A locker box in our refrigerator starts as a steel tub with a floor and two side walls, all 0.8 mm thick. Please design what closes its top and back. The finished box is 481 mm wide, 387 mm deep and 284 mm high, and the walls are 479.4 mm apart inside. It holds two lockers side by side, so it must resist prying.

Measure from the box's front and its middle. Each of the two doors fills the front 14 mm, and turns on a 4 mm upright pin, 234 mm from the middle and 9 mm back. Your part guides the pins' upper ends.

Cold air must reach both closed lockers. It comes from a duct 12 mm behind the box, through slots at 15 mm from the middle and every 30 mm outward, centred 50 mm above the box's underside. These jets must not blow straight at the samples. Shelf clips hang 4 mm above the box. 4,000 a year.

Top and back are one sheet, folded at the rear edge, so there is no seam there to pry open. It is 0.8 mm DC01, the same as the tub, which makes for easy spot welding. The panel is turret-punched because its vents repeat one shape, then folded, and powder-coated after welding.

Three flanges of 14 mm take the welds: one at the foot of the back, on the tub's floor, and one along each side of the top, inside the walls. The side flanges begin 20 mm behind the front, so they clear the 14 mm deep doors.

Each locker has ten vents in its back, 5.5 x 41 mm, in two rows of five. That gives about 2,200 mm² of opening, in slots too narrow for a hand. They are 30 mm apart, like the duct's slots, but shifted by half a pitch. The jets therefore strike steel and spread before they enter.

The holes for the door pins are 4.3 mm, which leaves 0.3 mm for turning and coating.

CAD program (build123d, mm):

```python
"""Locker lid."""

from itertools import pairwise
from build123d import *

PANEL = 0.8
LAP = 20
VENT_W = 5.5
VENT_H = 41
LOCKER_W = 481
LOCKER_D = 387
LOCKER_H = 284
X_PINTLE = 234
Y_PINTLE = 9
PINTLE_D = 4
OUTLET_PITCH = 30
SIDES = (-1, 1)
Z = Vector(0, 0, 1)
CUT = Mode.SUBTRACT


def at(point, way, back=0):
    """A place whose z points along way, so far forward along it from the point, or back if negative."""
    return Plane(Vector(point) + way * back, z_dir=way).location


def holes(points, way, d, reach=5):
    """Round holes that reach so far to both sides of each point."""
    with Locations(*[at(p, way) for p in points]):
        Cylinder(d / 2, 2 * reach, mode=CUT)


def bent(plane, points, t, span, r=None):
    """A bent strip of sheet: the points follow one face, and the metal lies to their left."""
    face = [Vector(p) for p in points]
    left = [(b - a).normalized().rotate(Axis.Z, 90) for a, b in pairwise(face)]
    back = [p + (a + b) * t / (1 + a.dot(b)) for p, a, b in zip(face, left[:1] + left, left + left[-1:])]
    way = Vector(*map(abs, plane.z_dir))
    with BuildPart() as strip:
        with BuildSketch(Plane(way * min(span), plane.x_dir, plane.z_dir)) as section:
            Polygon(*face, *back[::-1], align=None)
            for p, q, (a, b) in zip(face[1:], back[1:], pairwise(left)):
                inner, outer = (q, p) if a.cross(b).Z > 0 else (p, q)
                fillet(section.vertices().sort_by_distance(inner)[0], r or t)
                fillet(section.vertices().sort_by_distance(outer)[0], (r or t) + t)
        extrude(amount=abs(span[1] - span[0]), dir=way)
    return strip.part


def vee(a, b, base, tip):
    """The outer face of a U from a to b, with the metal inside."""
    points = [(a, tip), (a, base), (b, base), (b, tip)]
    return points if tip > base else points[::-1]


def locker_vents(plane, count):
    with BuildPart() as p:
        with BuildSketch(plane):
            with GridLocations(OUTLET_PITCH, LOCKER_H - 100, count, 2):
                SlotOverall(VENT_H, VENT_W, rotation=90)
        extrude(amount=5, both=True)
    return p.part


x = LOCKER_W / 2 - PANEL
with BuildPart() as p:
    add(bent(Plane.YZ, [(LOCKER_D - 14, PANEL), (LOCKER_D, PANEL), (LOCKER_D, LOCKER_H), (0, LOCKER_H)], PANEL, (2 * PANEL - x, x - 2 * PANEL)))
    add(bent(Plane.XZ, vee(-x, x, LOCKER_H, LOCKER_H - 14), PANEL, (LAP, LOCKER_D - 8)))
    for s in SIDES:
        add(locker_vents(Plane.XZ.shift_origin((s * x / 2, 0, LOCKER_H / 2)).offset(-LOCKER_D), 5), mode=CUT)
    holes([(s * X_PINTLE, Y_PINTLE, LOCKER_H) for s in SIDES], Z, PINTLE_D + 0.3)

result = p.part
```
